- Closes the top of a drone's battery box and catches its door's bolt.
- Datum: centre of the underside, y toward the back.
- Tabs, 24 x 3 mm, come up from the sides at x ±149.5, y ±65 and ±165, and from the back at y 223.5, x 0 and ±130.
- Two plug heads, 48 x 26.5 mm, stand up through it at x ±76, against the back wall's inner face at y 222.
- The door stands at y -225 to -222. Its two upper tabs, 24 mm wide at x ±85, swing in from the front.
- The bolt's tongue, 24 x 8 mm, rises by 4 mm right behind the door at x 0. A hand tugging at the door loads it with 100 N.
- Runners hang below at x ±45 and ±117, with M4 threads at y -190, -10 and 170; a post has one at x 0, y -203.
- Warm batteries below, rain above; must insulate. 60 a year.

The lid works beside live plugs, so I choose an insulator: 3 mm phenolic laminate, routed flat.

It measures 310 x 458 mm, 4 mm beyond the walls all round. At the front that rim does a job. The bolt's window starts in line with the door's inner face, so a strip 7 mm wide remains in front of the tongue. With 100 N in the middle of its 28 mm, held at both ends, it bends to about 14 MPa.

The door's tabs arrive from outside, so their two notches are open at the front edge. The plugs get windows with 1 mm all round, so that their heads pass freely. The post's hole lies close behind the bolt's window, where it can hold the edge down.

Fourteen slots of 50 x 34 mm between the runners let warm air out and save weight. Rain gets through them, which the box accepts.

The model, in CadQuery:

```python
"""Box lid."""

import cadquery as cq

CLEAR = {3: 3.4, 4: 4.5, 5: 5.5, 6: 6.6, 8: 9}
SHEET = 3
TAB_L, TAB_PLAY, RELIEF_R = 24, 0.3, 1.6
BOX_W = 302
BOX_L = 450
BOX_RIM = 4
BOX_END = BOX_L / 2 - SHEET
DOOR_TABS, BACK_TABS, SIDE_TABS = (-85, 0, 85), (-130, 0, 130), (-165, -65, 65, 165)
LATCH_T = 8
LATCH_PLAY = 0.2
BOX_VENT, BOX_VENT_X, BOX_VENT_YS = (50, 34), 81, (-160, -110, -60, 0, 60, 110, 160)
RUNNER_XS = (-117, -45, 45, 117)
RUNNER_SCREWS = (-190, -10, 170)
BOX_POST_Y = -203
PACK_X = 76
PLUG_BODY = (48, 26.5, 44)
BOTH = (1, -1)

TAB_SLOT = (TAB_L + TAB_PLAY + SHEET + TAB_PLAY, SHEET + TAB_PLAY)
RUNNER_HOLES = [(x, y) for x in RUNNER_XS for y in RUNNER_SCREWS]


def rounded_plate(width, length, radius, points=((0, 0),)):
    return (
        cq.Workplane("XY")
        .pushPoints(list(points))
        .rect(width, length)
        .extrude(SHEET)
        .edges("|Z")
        .fillet(radius)
    )


def box_deck(back_tabs):
    return (
        rounded_plate(BOX_W + 2 * BOX_RIM, BOX_L + 2 * BOX_RIM, BOX_RIM)
        .pushPoints([(s * (BOX_W - SHEET) / 2, y) for y in SIDE_TABS for s in BOTH])
        .slot2D(*TAB_SLOT, angle=90)
        .cutBlind(SHEET)
        .pushPoints([(x, BOX_END + SHEET / 2) for x in back_tabs])
        .slot2D(*TAB_SLOT)
        .cutBlind(SHEET)
        .pushPoints([(s * BOX_VENT_X, y) for s in BOTH for y in BOX_VENT_YS])
        .slot2D(*BOX_VENT)
        .cutBlind(SHEET)
        .pushPoints(RUNNER_HOLES + [(0, BOX_POST_Y)])
        .circle(CLEAR[4] / 2)
        .cutBlind(SHEET)
    )


def make_box_lid():
    door_notches = rounded_plate(
        TAB_L + 4,
        2 * (BOX_RIM + SHEET) + TAB_PLAY,
        RELIEF_R,
        [(x, -BOX_L / 2 - BOX_RIM) for x in DOOR_TABS[::2]],
    )
    latch_l = LATCH_T + 4 * LATCH_PLAY
    latch_window = rounded_plate(TAB_L + 4, latch_l, RELIEF_R, [(0, -BOX_END + latch_l / 2)])
    plug_windows = rounded_plate(
        PLUG_BODY[0] + 2,
        PLUG_BODY[1] + 2,
        RELIEF_R,
        [(s * PACK_X, BOX_END - PLUG_BODY[1] / 2) for s in BOTH],
    )
    return box_deck(BACK_TABS).cut(door_notches).cut(latch_window).cut(plug_windows)


result = make_box_lid()
```
